When a child forces a toy robot's wheels, a clutch slips to save the gears. This hub carries the clutch's sliding dog and its spring, and drives the axle. Distances run along the axle from the inner face of its bush.

1. Axle: 2.5 mm across with a knurled seat, whose knurl stands 0.15 mm over it. A conical step to 2.8 mm ends at 8.7 mm. From this place the axle can float 0.2 mm either way.
2. Dog: 9 mm across with a 5 mm bore, its back face at 5.7 mm. Three lugs, 2.4 mm wide, reach 6.1 mm from the axis, from 5.7 to 7.9 mm. It must slide back 0.7 mm freely under torque.
3. Its drive ramps are 45 degrees at a mean radius of 3.65 mm. Friction is about 0.15 when greased.
4. Spring: 7 mm outside, 5.8 mm inside; gives 10 N at a length of 4.5 mm.
5. Slip torque wanted: 0.055 to 0.065 N m. If dry, the hub may see 0.09 N m.
6. Room: 7 mm radius; do not touch the bush.

Yearly quantity: 200,000.

Friction where the dog slides could lock the clutch, so the dog is guided as far out as its lugs allow. They run in three slots in the wall of a cup, at a mean radius of 5.5 mm. The slip torque is then 10 / (0.74 / 3.65 - 0.15 / 5.5) = 57 N mm, inside the wanted range. Guided at the 2.4 mm radius of the sleeve, it would take 71 N mm.

The cup is 12.4 mm across with a 1.3 mm wall. Its slots are 2.6 mm wide at the bottom and run 1.1 mm past the dog's back face, more than the 0.7 mm it slides. A 0.8 mm floor seats the spring at 1.2 mm, which gives it its 4.5 mm.

A 4.8 mm sleeve in the middle centres the dog and runs inside the spring. Its 2.47 mm bore is pressed on the knurl until its coned end meets the axle's step. The hub's back then stands 0.4 mm off the bush. A 1 mm floor would leave a gap of only 0.2 mm, which the axle's float of 0.2 mm uses up, so the hub could touch the bush. The 0.8 mm floor keeps 0.2 mm clear at the end of the float.

Acetal slides well under grease, and all of this draws along the axis in an injection mould.

The model, in build123d:

```python
"""Clutch hub. Z runs along the axle, away from the bush, whose inner face lies at Z = -7.6."""

import math
from build123d import *

RIB_DRAFT = 0.5
AXLE_D = 2.5
PRESS = 0.03
GEAR_SEAT_D = 2.8
STEP_CONE = 30
DOG = (-1.9, 1.3)
CLUTCH_LIFT = 0.7
DOG_LUGS, DOG_LUG, CLUTCH_CUP = 3, 2.4, (4.9, 6.2, 0.4)  # the dog's lugs slide in slots of the hub's cup, outside the ramps: its two radii and its rim
CLUTCH_FLANGE, SLEEVE_D, SLEEVE_END = (-7.2, -6.4), 4.8, 1.1  # the flange's back stays clear of the bush when the axle floats by 0.2
ADD = Mode.ADD
CUT = Mode.SUBTRACT


def sin(degrees):
    return math.sin(math.radians(degrees))


def cos(degrees):
    return math.cos(math.radians(degrees))


def tan(degrees):
    return math.tan(math.radians(degrees))


def polar(r, angle, about=(0, 0)):
    return about[0] + r * cos(angle), about[1] + r * sin(angle)


def box(x0, x1, y0, y1, r=0):
    return [(x, y, r) if r else (x, y) for x, y in ((x0, y0), (x1, y0), (x1, y1), (x0, y1))]


def sketch(points, inset=0, z=0):
    """A face through corners (x, y) or (x, y, radius), drawn in by inset."""
    corners = [Vector(p[0], p[1], z) for p in points]
    turn = math.copysign(1, sum(a.cross(b).Z for a, b in zip(corners, corners[1:] + corners[:1])))
    runs, edges = [], []
    for point, before, at, after in zip(points, corners[-1:] + corners, corners, corners[1:] + corners[:1]):
        a, b = (at - before).normalized(), (after - at).normalized()
        at += Vector(-a.Y - b.Y, a.X + b.X) * (turn * inset / (1 + a.dot(b)))
        if len(point) == 2:
            runs.append([at])
            continue
        r, half = max(point[2] - inset * turn * math.copysign(1, a.cross(b).Z), 0.2), math.acos(a.dot(b)) / 2
        runs.append([at - a * r * math.tan(half), at + (b - a).normalized() * r * (1 / math.cos(half) - 1), at + b * r * math.tan(half)])
    for run, following in zip(runs, runs[1:] + runs[:1]):
        if len(run) > 1:
            edges.append(Edge.make_three_point_arc(*run))
        if (run[-1] - following[0]).length > 1e-4:
            edges.append(Edge.make_line(run[-1], following[0]))
    return Face(Wire(edges))


def tiers(points, levels, on=Plane.XY, mode=ADD):
    """One outline carried through levels of (height, inset)."""
    return loft([on * sketch(points, inset, z) for z, inset in levels], ruled=True, mode=mode)


def pad(points, z0, z1, draft=1, inset=0, on=Plane.XY, mode=ADD):
    """An extrusion from z0 to z1 that narrows by its draft."""
    if not draft:
        return extrude(on * sketch(points, inset, z0), z1 - z0, dir=on.z_dir, mode=mode)
    return tiers(points, [(z0, inset), (z1, inset + abs(z1 - z0) * tan(draft))], on, mode)


def turned(profile, at=(0, 0), along=(0, 0, 1), arc=None, zero=None, mode=ADD):
    """A profile of (radius, distance) revolved about an axis; arc: only between two angles, counted from zero toward +Z."""
    along, up = Vector(along), Vector(0, 0, 1)
    if arc:
        start, about, angle = Vector(zero) * cos(arc[0]) + up * sin(arc[0]), Vector(zero).cross(up), arc[1] - arc[0]
    else:
        start, about, angle = Vector(1, 0, 0) if along.Z else -up, along, 360
        start = (start - along * start.dot(along)).normalized()
    return revolve(Plane(Vector(at), x_dir=start, z_dir=start.cross(along)) * sketch(profile), Axis(Vector(at), about), angle, mode=mode)


def lugs(width, r0, r1, z0, z1, draft, mode=ADD):
    for k in range(DOG_LUGS):
        angle = 360 * k / DOG_LUGS
        pad([polar(y, angle + 90, polar(x, angle)) for x, y in box(r0, r1, -width / 2, width / 2)], z0, z1, draft, mode=mode)


(inside, outside, top), (back, seat), bore = CLUTCH_CUP, CLUTCH_FLANGE, (AXLE_D - PRESS) / 2
with BuildPart() as hub:
    turned([(bore, back), (outside + 0.05, back), (outside - 0.05, top), (inside + 0.05, top), (inside - 0.05, seat), (SLEEVE_D / 2 + 0.05, seat), (SLEEVE_D / 2 - 0.03, SLEEVE_END - 0.3),
            (SLEEVE_D / 2 - 0.3, SLEEVE_END), (GEAR_SEAT_D / 2, SLEEVE_END), (bore, SLEEVE_END - (GEAR_SEAT_D / 2 - bore) / tan(STEP_CONE))])
    lugs(DOG_LUG + 0.2, inside - 1, outside + 1, DOG[0] - CLUTCH_LIFT - 0.4, top + 1, -RIB_DRAFT, CUT)

result = hub.part
```
